A drone's battery pack hangs outside two legs that lean inward by 15°. Origin: 4 mm below the middle of the pack's underside, on the holder's face toward the legs; x along the craft, y up the legs, z outward.

- Four clamps with M4 threads and 18 × 18 mm faces, at x = ±64, y = 21 and 79.
- Pack: 205 × 92 × 68 mm, 2.52 kg. It stands on 4 mm foam, with its back at z = 6 on foam too. A 20 mm strap round the middle holds it, and it slides out along z.
- Leads hang from its underside: two of 8.5 mm, side by side at x = −34, z = 42, and two of 4.2 mm at x = −84, z = 58. They stay attached.
- A 16 × 8 mm plug enters the +x end at y = 26, z = 21.
- A 30 mm tube can hang plumb past x = 0, its near side at z = 80 at floor level.

At full throttle the pack weighs 100 N. Outdoors; 160 a year.

An open tray of 2 mm 5052 sheet holds the pack with one flat blank, laser-cut and folded three times. The alloy bends to a 2 mm inside radius.

The end walls stand 210 mm apart, 2.5 mm clear of each end of the pack. The floor is 68 mm deep and stops short of the pack's face, which leaves about 11 mm to the hanging tube. Its bend carries 100 N at 36 mm, or 3.6 N·m; over 206 mm of width that is 26 MPa.

Two notches in the floor, 30 and 18 mm wide, run open to the front, so the pack slides out with its leads on. The end walls have 16 mm slots, and the monitor plug enters through one of them. The −x wall is deeper, 95 mm, with a third slot.

Windows lighten the back. They leave solid strips for the clamp faces, and a 28 mm strip in the middle for the strap.

The part in CadQuery (millimetres):

```python
"""Battery holder."""

import math

import cadquery as cq

CLEAR = {3: 3.4, 4: 4.5}
LEG_Y = 64
PACK = (205, 92, 68)
PACK_PLAY = 2.5
HOLDER_T = 2
HOLDER_BEND = 2
PAD_T = 4
HOLDER_H, HOLDER_DEPTH = PAD_T + PACK[1], HOLDER_T + PAD_T + PACK[2]
GUARD_DEPTH, FLOOR_DEPTH = 95, 68  # the floor ends behind the pack's face, 11 from the hanging tube
HOLDER_SLOT_W, HOLDER_SLOTS, GUARD_SLOT = 16, (21, 53), 81
MAIN_NOTCH, CHARGE_NOTCH = (-34, 42, 30), (-84, 58, 18)  # the pack's own leads hang in open notches of the floor: x and z of the leads, width of the notch
HOLDER_WINDOWS = [(32, 36, 60), (86, 18, 60)]  # x, width, length
HOLDER_SCREW_Y = (21, 79)
HOLDER_HALF = PACK[0] / 2 + PACK_PLAY - HOLDER_BEND  # of the back, between its bends
HOLDER_SCREWS = [(x, y) for x in (-LEG_Y, LEG_Y) for y in HOLDER_SCREW_Y]
WALL_FROM = HOLDER_T + HOLDER_BEND  # where the walls leave their bends


def rounded_plates(points, width, length, radius):
    """Plates of the sheet's thickness with rounded corners, centred on the points."""
    return cq.Workplane("XY").pushPoints(points).rect(width, length).extrude(HOLDER_T).edges("|Z").fillet(radius)


def holder_back():
    back = (
        cq.Workplane("XY")
        .box(2 * HOLDER_HALF, HOLDER_H - HOLDER_BEND, HOLDER_T, centered=(True, False, False))
        .translate((0, HOLDER_BEND, 0))
    )
    for x, width, length in HOLDER_WINDOWS:
        back = back.cut(rounded_plates([(x, HOLDER_H / 2), (-x, HOLDER_H / 2)], width, length, 5))
    return back.cut(cq.Workplane("XY").pushPoints(HOLDER_SCREWS).circle(CLEAR[4] / 2).extrude(HOLDER_T))


def holder_wall(width, depth, slots):
    """One wall, x along its bend and y out from the back."""
    wall = (
        cq.Workplane("XY")
        .box(width, depth - WALL_FROM, HOLDER_T, centered=(True, False, False))
        .translate((0, WALL_FROM, 0))
        .edges("|Z and >Y")
        .fillet(8)
    )
    if slots:
        return wall.cut(rounded_plates([(0, y) for y in slots], width - 18, HOLDER_SLOT_W, 4))
    # the floor, its notches open toward the pack's way out
    for x, y, notch_width in (MAIN_NOTCH, CHARGE_NOTCH):
        middle = y - HOLDER_SLOT_W / 2 - PAD_T + HOLDER_DEPTH / 2
        wall = wall.cut(rounded_plates([(x, middle)], notch_width, HOLDER_DEPTH, 6))
    return wall


def holder_bend(plane, width):
    """A quarter turn of the sheet about the plane's origin."""
    inner, outer = HOLDER_BEND * math.sqrt(0.5), WALL_FROM * math.sqrt(0.5)
    return (
        cq.Workplane(plane)
        .moveTo(0, -HOLDER_BEND)
        .lineTo(0, -WALL_FROM)
        .threePointArc((outer, -outer), (WALL_FROM, 0))
        .lineTo(HOLDER_BEND, 0)
        .threePointArc((inner, -inner), (0, -HOLDER_BEND))
        .close()
        .extrude(width / 2, both=True)
    )


HOLDER_WALLS = [  # middle of the bend's start, the way that the wall lies from there, width, depth, slots
    ((0, HOLDER_BEND), (0, -1), 2 * HOLDER_HALF, FLOOR_DEPTH, ()),
    ((HOLDER_HALF, (HOLDER_H + HOLDER_BEND) / 2), (1, 0), HOLDER_H - HOLDER_BEND, HOLDER_DEPTH, HOLDER_SLOTS),
    ((-HOLDER_HALF, (HOLDER_H + HOLDER_BEND) / 2), (-1, 0), HOLDER_H - HOLDER_BEND, GUARD_DEPTH, (*HOLDER_SLOTS, GUARD_SLOT)),
]

holder = holder_back()
for at, way, width, depth, slots in HOLDER_WALLS:
    out, along = cq.Vector(*way, 0), cq.Vector(-way[1], way[0], 0)
    bend_plane = cq.Plane(origin=cq.Vector(*at, WALL_FROM), xDir=out, normal=along * -1)
    wall_plane = cq.Plane(origin=cq.Vector(*at, 0) + out * HOLDER_BEND, xDir=along, normal=out)
    wall = holder_wall(width, depth, slots).val().moved(cq.Location(wall_plane))
    holder = holder.union(holder_bend(bend_plane, width)).union(cq.Workplane(obj=wall))

result = holder
```
